A small position sensor lies along an air cylinder's barrel, 44 mm in diameter, and needs a housing. Z = 0 is the barrel's surface; X = 0 is the body's cable end, with +X toward the cable.

A bracket covers it with a slot 6.6 mm wide and a roof at Z 6.7. An M3 set screw with a flat tip presses down at X −20.5 with about 80 N and must also keep it from sliding.

Inside go:
- a circuit board 21 × 4.6 × 0.8, from X −27 to −6, underside at Z 1.8, parts on top
- an LED lens, 2.6 mm, looking up at X −8.5
- a 4 mm round cable, axis at Z 3.1; potting resin must grip 8 mm of its sheath, which ends at X −5

Resin is poured in after the board. Hosed daily. The mould may have one slide. 6,000 a year.

I leave the side toward the barrel open. Board and resin go in there, one core forms the whole inside, and the barrel covers the resin in use.

The body is 28 mm long, 6.4 wide and 6.2 high, so it slides in the bracket with 0.1 mm on each side. Walls are 0.8 mm with half a degree of draft. That leaves 4.8 mm inside at the mouth for the 4.6 mm board. Above Z 2.6 the room narrows by 0.3 mm on each side, and the board stops against that ledge at its height. Its parts have 2.8 mm of height, or 2.4 mm under the set screw.

The cable enters through a gland 5.6 mm wide and 3 mm long with a 4.2 mm hole, formed by the one slide. Gland and bay together give the resin its 8 mm of sheath.

The set screw's tip sits in a dimple 3.2 mm wide and 0.5 deep, which locks the housing lengthwise. A 0.4 mm pad underneath keeps 0.7 mm of wall there. PA6 is tough enough for these thin walls.

The part in build123d (millimetres):

```python
"""Sensor housing."""

from build123d import *

EDGE = 0.5  # the gland's root in the end wall, and the bay's length past the sheath's end
SMALL_EDGE = 0.3
DRAFT = 1
SENSOR_L, SENSOR_W, SENSOR_H = 28, 6.4, 6.2
SENSOR_END_X = 36.5
SENSOR_WALL, SENSOR_EDGE = 0.8, 0.6
SENSOR_LEDGE = 0.3
DIMPLE_D, DIMPLE_DEPTH, DIMPLE_PAD = 3.2, 0.5, (4, 0.4)  # for the set screw's tip, and the pad under it
GLAND_D, GLAND_L = 5.6, 3
CABLE_HOLE, SHEATH_X = 4.2, -5  # the sheath ends here, and the resin grips and seals 8 of it
LED_X, WINDOW_D = -8.5, 2.6
BOARD_T = 0.8
BOARD_Z = 1.8
BRACKET_X = 57
DIMPLE_X = SENSOR_END_X - BRACKET_X
HANGING = (Align.CENTER, Align.CENTER, Align.MAX)
BOARD_TOP = BOARD_Z + BOARD_T
GLAND_AXIS = Plane.YZ.shift_origin((0, 0, SENSOR_H / 2))


def sensor_room():
    """Inside of the sensor's housing: a wide step for the board, a narrower one for its parts, and a bay for the cable's end."""
    room_l, bay_l, height = SENSOR_L - 2 * SENSOR_WALL, -SHEATH_X - SENSOR_WALL + EDGE, SENSOR_H - SENSOR_WALL
    with BuildPart() as part:
        for length, ledge, top in ((room_l, 0, BOARD_TOP), (room_l - SENSOR_LEDGE, SENSOR_LEDGE, height), (bay_l, 0, height)):
            with BuildSketch():
                with Locations((-SENSOR_WALL, 0)):
                    Rectangle(length, SENSOR_W - 2 * (SENSOR_WALL + ledge), align=(Align.MAX, Align.CENTER))
            extrude(amount=top, taper=DRAFT / 2)
        fillet(part.edges().group_by(Axis.Z)[-1].filter_by(lambda e: e.length > 1), SMALL_EDGE)
        with Locations((DIMPLE_X, 0, height)):
            Box(DIMPLE_PAD[0], SENSOR_W, DIMPLE_PAD[1], align=HANGING, mode=Mode.SUBTRACT)
    return part.part


with BuildPart() as part:
    with BuildSketch():
        Rectangle(SENSOR_L, SENSOR_W, align=(Align.MAX, Align.CENTER))
    extrude(amount=SENSOR_H, taper=DRAFT / 2)
    fillet(part.edges().filter_by(Axis.X).group_by(Axis.Z)[-1], SENSOR_EDGE)
    with BuildSketch(GLAND_AXIS.offset(-EDGE)):
        Circle(GLAND_D / 2)
    extrude(amount=GLAND_L + EDGE, taper=DRAFT / 2)
    add(sensor_room(), mode=Mode.SUBTRACT)
    with BuildSketch(GLAND_AXIS.offset(GLAND_L)):
        Circle(CABLE_HOLE / 2)
    extrude(amount=-GLAND_L - 2 * SENSOR_WALL, mode=Mode.SUBTRACT)
    with Locations((LED_X, 0, SENSOR_H)):
        Cylinder(WINDOW_D / 2, 2 * SENSOR_WALL, align=HANGING, mode=Mode.SUBTRACT)
    with Locations((DIMPLE_X, 0, SENSOR_H)):
        Cylinder(DIMPLE_D / 2, DIMPLE_DEPTH, align=HANGING, mode=Mode.SUBTRACT)

result = part.part
```
